- Moves the air in a 120 mm fan at up to 2,200 rpm, driven by a 3 W motor.
- Datum: the fan's outlet face, on the axis; z toward the inlet.
- Throat: radius 57.0 mm at its tightest. Four struts reach up to z = 4.5. The inlet face is at z = 25.
- It carries a steel rotor cup: 40.8 mm outside diameter, open end at z = 6, closed end at z = 21.8, 0.6 mm thick, with a 5.6 mm hole in the closed end.
- It also carries a 2.99 mm shaft that ends at z = 22.3. Both must stay fast for life.
- A 4.2 mm preload spring pushes on it at z = 18.5.
- Each rotor is balanced after assembly by adding putty.
- 40,000 are needed a year.

Shaft and cup go into the mould as inserts, and PBT-GF30 is injected round them. A 6.5 mm boss inside the cup is wider than the cup's hole, so plastic grips the closed end from both faces. The boss also holds the shaft and gives the spring its seat. The spring pushes the rotor off the shaft. If the shaft were smooth over the 3.8 mm that sits in plastic, only shrinkage would hold it, and that can't be trusted for life. So the shaft's designer is asked for a diamond knurl of 0.5 mm pitch from z = 19 to z = 22, 3.2 mm over its crests, for the plastic to key into; the bore here is drawn to suit. The crests may stand above 2.99 mm, because this end never passes through a bearing. Even 10 N, more than a spring of 0.4 mm wire can give at this size, would shear the plastic round the crests at only 10 / (π × 3.2 × 3) = 0.33 MPa.

Nine blades share no factor with four struts, so no two pass a strut together. Each sweeps 35° of its 40° pitch; seen along the axis they don't overlap, and two mould halves suffice. Behind each blade the hub's draft is reversed, because the other half forms it.

The tip radius of 56 mm leaves at least 1 mm to the throat. Blades are about 1.8 mm thick at mid-height. Tip speed is 12.9 m/s, so the pull at the root stays below 1,550 × 12.9² = 0.26 MPa.

The hub wall is 1.6 mm over the cup. A shallow ring groove with six pits in its face takes the putty.

The part in FreeCAD (millimetres):

```python
"""Impeller."""

import FreeCAD as App
import Part
from FreeCAD import Vector
from math import cos, radians, sin, tan

FAN_T = 25
BLADES, BLADE_R, BLADE_Z, BLADE_H, BLADE_CHORD, BLADE_SWEEP = 9, 56, 6, 16, 35, 32
BLADE_SECTIONS = [(0, 0.45), (0.25, 0.9), (0.5, 1.15), (0.75, 1.15), (1, 0.55)]  # share of the height, half width at the root
HUB_R, HUB_TOP, HUB_WALL, HUB_EDGE = 22, 23.8, 1.6, 1.2
BALANCE_R, BALANCE_W, BALANCE_DEPTH, BALANCE_PITS = 15.75, 2.9, 0.6, 6  # ring groove for balancing putty in the hub's face
SHAFT_D = 2.99
SHAFT_Z = 0.9
SHAFT_L = 21.4
KNURL_D, KNURL_L = 3.2, 3  # the shaft's diamond knurl, drawn as a plain band over its crests
RING_GROOVE = 2.3
RING_T = 0.6
BEARING_Z = (2.6, 11)
BOSS_D = 6.5
BOSS_Z = 18.5
CUP_T, CUP_Z, CUP_H, CUP_BEND, CUP_HOLE, CUP_DRAFT = 0.61, 6, 15.8, 2, 5.6, 0.6
CUP_R = HUB_R - HUB_WALL


def polar(r, angle, z=0):
    return Vector(r * cos(radians(angle)), r * sin(radians(angle)), z)


def turned(points):
    """A profile of (r, z) revolved about an upright axis."""
    outline = Part.makePolygon([Vector(r, 0, z) for r, z in points + points[:1]])
    return Part.Face(outline).revolve(Vector(0, 0, 0), Vector(0, 0, 1), 360)


def fillet_top(shape, radius):
    top = max(v.Z for v in shape.Vertexes)
    edges = [e for e in shape.Edges if all(abs(v.Z - top) < 1e-6 for v in e.Vertexes)]
    return shape.makeFillet(radius, edges)


def blade_arc(h, lead, tip=BLADE_R + 1):
    """Three points of a blade's line at the share h of its height, moved ahead by lead."""
    root, turn = HUB_R - 0.8, BLADE_CHORD * (0.6 * h + 0.4 * h * h)
    points = []
    for r in (root, (root + tip) / 2, tip):
        points.append(polar(r, turn + BLADE_SWEEP * (r - root) / (BLADE_R - root) + lead(r) / r / radians(1), BLADE_Z + h * BLADE_H))
    return points


def blade_section(front, back):
    z = back[0].z
    f, b = [Vector(p.x, p.y, z) for p in front], back
    return Part.Wire([
        Part.Arc(f[0], f[1], f[2]).toShape(),
        Part.LineSegment(f[2], b[2]).toShape(),
        Part.Arc(b[2], b[1], b[0]).toShape(),
        Part.LineSegment(b[0], f[0]).toShape(),
    ])


def loft(sections):
    return Part.makeLoft(sections, True, False, False, 8)  # solid, not ruled, not closed, degree up to 8


def blade_ramp():
    """The room behind one blade, which the other half of the mould forms."""
    ahead = blade_arc(1, lambda r: radians(2.5) * r, BLADE_R + 3)
    return loft([blade_section(ahead, blade_arc(h, lambda r: 0, BLADE_R + 3)) for h, _ in BLADE_SECTIONS])


def cup_form(r, height, bend):
    top = r - height * tan(radians(CUP_DRAFT))
    return fillet_top(turned([(0, 0), (r, 0), (top, height), (0, height)]), bend)


def make_rotor_cup():
    return (
        cup_form(CUP_R, CUP_H, CUP_BEND + CUP_T)
        .cut(cup_form(CUP_R - CUP_T, CUP_H - CUP_T, CUP_BEND))
        .cut(Part.makeCylinder(CUP_HOLE / 2, 2 * CUP_H))
    )


def shaft_profile():
    r, g, z = SHAFT_D / 2, RING_GROOVE / 2, BEARING_Z[0] - SHAFT_Z
    k, top = KNURL_D / 2, SHAFT_L - 0.3
    return [(0, 0), (r - 0.3, 0), (r, 0.3), (r, z - RING_T), (g, z - RING_T), (g, z + 0.1), (r, z + 0.1),
            (r, top - KNURL_L), (k, top - KNURL_L), (k, top), (r, top), (r - 0.3, SHAFT_L), (0, SHAFT_L)]


def make_shaft():
    return turned(shaft_profile())


sections = []
for h, half in BLADE_SECTIONS:
    width = lambda r: half * (0.4 + 0.6 * r / HUB_R)
    sections.append(blade_section(blade_arc(h, width), blade_arc(h, lambda r: -width(r))))
blade = loft(sections).common(Part.makeCylinder(BLADE_R, FAN_T))
root = blade_ramp().common(
    turned([(0, BLADE_Z), (HUB_R + 0.05, BLADE_Z), (HUB_R + 0.25, BLADE_Z + BLADE_H), (0, BLADE_Z + BLADE_H)])
)  # the hub's draft is reversed behind each blade
blade = blade.fuse(root).removeSplitter()
blades = [blade.rotated(Vector(0, 0, 0), Vector(0, 0, 1), i * 360 / BLADES) for i in range(BLADES)]

groove_top = BALANCE_W / 2
groove_floor = groove_top - BALANCE_DEPTH / tan(radians(70))
groove = turned([
    (BALANCE_R - groove_top, HUB_TOP),
    (BALANCE_R - groove_floor, HUB_TOP - BALANCE_DEPTH),
    (BALANCE_R + groove_floor, HUB_TOP - BALANCE_DEPTH),
    (BALANCE_R + groove_top, HUB_TOP),
])
boss = turned([(0, BOSS_Z), (BOSS_D / 2, BOSS_Z), (BOSS_D / 2 + 0.1, CUP_Z + CUP_H), (0, CUP_Z + CUP_H)])
boss = boss.cut(make_rotor_cup().translated(Vector(0, 0, CUP_Z)))
pits = [
    Part.makeCylinder(0.6, 1, polar(BALANCE_R, i * 360 / BALANCE_PITS, HUB_TOP - BALANCE_DEPTH - 0.3))
    for i in range(BALANCE_PITS)
]

hub = turned([(0, BLADE_Z), (HUB_R, BLADE_Z), (HUB_R - 0.2, HUB_TOP), (0, HUB_TOP)])
impeller = (
    fillet_top(hub, HUB_EDGE)
    .cut(groove)
    .multiFuse(blades)
    .cut(cup_form(CUP_R, CUP_H, CUP_BEND + CUP_T).translated(Vector(0, 0, CUP_Z)))
    .fuse(boss)
    .cut(make_shaft().translated(Vector(0, 0, SHAFT_Z)))
    .cut(pits)
    .removeSplitter()
)

result = impeller
Part.show(result)
```
